- Moves a hot sealing shoe down onto tape and up again, 8 mm, on two guide pins.
- Datum: head's middle (x) and the tape rail's inner face (y, outward). The opposite head may stand 4.2 mm away across y = 0.
- Guide pins: 8 mm, fixed in this part at x ±23, y 41. A lift spring pushes up between them with up to 20 N.
- Pull rod: 8 mm, M4 thread in its top, at y 23, 75 N down.
- Shoe, 48 x 13 mm, from y = 0, under a 3 mm insulator: M3 threads at x ±10, y 6.5. Its rib presses at y = 0 and must be set parallel to the anvil. It runs at 190 °C.
- Stop dog: on the outer side, y 52, two M3 screws at x -15 and -8.
- Above, a touch guard, M4 screws at x -9 and -23, y 29; below, a cable arm, M3 screws at x -18 and -28, y 18.5. The other head is turned by 180°, yet these screws stay on the left.
- 300 a year.

All the neighbours meet this part from above, below or the outer edge, so a flat plate will do: 64 x 52 x 8 mm, milled from 6061. Its inner edge ends flush with the shoe at y = 0, because on narrow tape the other head is close.

The pull acts 23 mm from the rib, and the guide pins take that moment. Across the guide holes 48 mm of width is left, so the stress is 75 x 23 / 512 = 3.4 MPa. The pins are pressed into 7.97 mm holes through the full thickness, which keeps them square.

The rib is levelled here. Two countersunk M3 screws pull the shoe up, and M4 set screws at x ±20 push down on the insulator beside them.

The holes for the guard and the cable arm are repeated on both sides of the middle. One plate then serves both heads, with the leads leaving to the left on each. The dog's two M3 threads lie in the outer edge at mid-thickness.

The model, in build123d:

```python
"""Shoe carrier."""

import math
from build123d import *

UP = (0, 0, 1)
DOWN = (0, 0, -1)
FRONT = (0, -1, 0)
RIGHT = (1, 0, 0)
CUT = Mode.SUBTRACT
PIPE = 9.73
CLEARANCE = {3: 3.4, 4: 4.5, 5: 5.5, 6: 6.6, 8: 9, 12: 13}
PITCH = {3: 0.5, 4: 0.7, 5: 0.8, 6: 1, 8: 1.25, 12: 1.75, PIPE: 0.907}
TAP_DRILL = {3: 2.5, 4: 3.3, 5: 4.2, 6: 5, 8: 6.8, 12: 10.2, PIPE: 8.8}
DRILL_POINT, LEAD_IN = 118, 0.5
RUN_OUT = 3  # pitches of core hole under a blind thread
BUSH_PRESS = 0.03
DOG_SCREWS = (-15, -8)
SEAL_GUIDES = (-23, 23)
SEAL_GUIDE_Y = 41
SEAL_GUIDE_D = 8
SEAL_ROD_Y = 23
SHOE_W = 13
SHOE_SCREWS = (-10, 10)
LEVELLING_SCREWS = (-20, 20)  # they push against the shoe's two screws, and set its rib flat on the anvil
CARRIER_T = 8
CARRIER_L = 64
CARRIER_W = 52
CAP_Y = 29
CAP_SCREWS = (-23, -9)
LEAD_ARM_Y = 18.5
LEAD_ARM_SCREWS = (-28, -18)


def at(point, way=UP, spin=0):
    """A place whose z points along way; where way is level, its y points up."""
    across = RIGHT if abs(way[2]) > 0.999 else Vector(UP).cross(Vector(way))
    return Location(Plane(point, across, way)) * Rot(0, 0, spin)


def about(size, middle=0):
    return (middle - size / 2, middle + size / 2)


def block(xs, ys, zs, mode=Mode.ADD):
    """A box between the given faces."""
    with Locations((sum(xs) / 2, sum(ys) / 2, sum(zs) / 2)):
        Box(*(abs(b - a) for a, b in (xs, ys, zs)), mode=mode)


def bosses(d, points, way, length, mode=Mode.ADD):
    with Locations(*[at(p, way) for p in points]):
        Cylinder(d / 2, length, align=(Align.CENTER, Align.CENTER, Align.MIN), mode=mode)


def holes(d, points, way, depth):
    """Drilled, reamed or, at a thread's major diameter, tapped holes."""
    bosses(d, points, way, depth, CUT)


def cones(d, end_d, points, way, depth):
    with Locations(*[at(p, way) for p in points]):
        Cone(d / 2, end_d / 2, depth, align=(Align.CENTER, Align.CENTER, Align.MIN), mode=CUT)


def drill_point(d):
    return d / 2 / math.tan(math.radians(DRILL_POINT / 2))


def drilled(d, points, way, depth):
    """Blind holes that end in the drill's point."""
    holes(d, points, way, depth)
    cones(d, 0, [Vector(p) + Vector(way) * depth for p in points], way, drill_point(d))


def tapped(m, points, way, depth):
    """Blind threads, with the core hole running on under them."""
    holes(m, points, way, depth)
    drilled(TAP_DRILL[m], points, way, depth + RUN_OUT * PITCH[m])


def seats(d, points, way, depth):
    """Reamed or bored holes with a lead-in."""
    holes(d, points, way, depth)
    cones(d + 2 * LEAD_IN, d, points, way, LEAD_IN)


def countersunk(m, points, way, depth):
    holes(CLEARANCE[m], points, way, depth)
    cones(2.24 * m, m, points, way, 0.62 * m)


with BuildPart() as carrier:
    block(about(CARRIER_L), (0, CARRIER_W), (0, CARRIER_T))
    seats(SEAL_GUIDE_D - BUSH_PRESS, [(x, SEAL_GUIDE_Y, 0) for x in SEAL_GUIDES], UP, CARRIER_T)
    countersunk(4, [(0, SEAL_ROD_Y, CARRIER_T)], DOWN, CARRIER_T)
    countersunk(3, [(x, SHOE_W / 2, CARRIER_T) for x in SHOE_SCREWS], DOWN, CARRIER_T)
    holes(4, [(x, SHOE_W / 2, 0) for x in LEVELLING_SCREWS], UP, CARRIER_T)
    holes(4, [(hand * x, CAP_Y, 0) for x in CAP_SCREWS for hand in (-1, 1)], UP, CARRIER_T)
    holes(3, [(hand * x, LEAD_ARM_Y, 0) for x in LEAD_ARM_SCREWS for hand in (-1, 1)], UP, CARRIER_T)
    tapped(3, [(x, CARRIER_W, CARRIER_T / 2) for x in DOG_SCREWS], FRONT, 9)

result = carrier.part
```
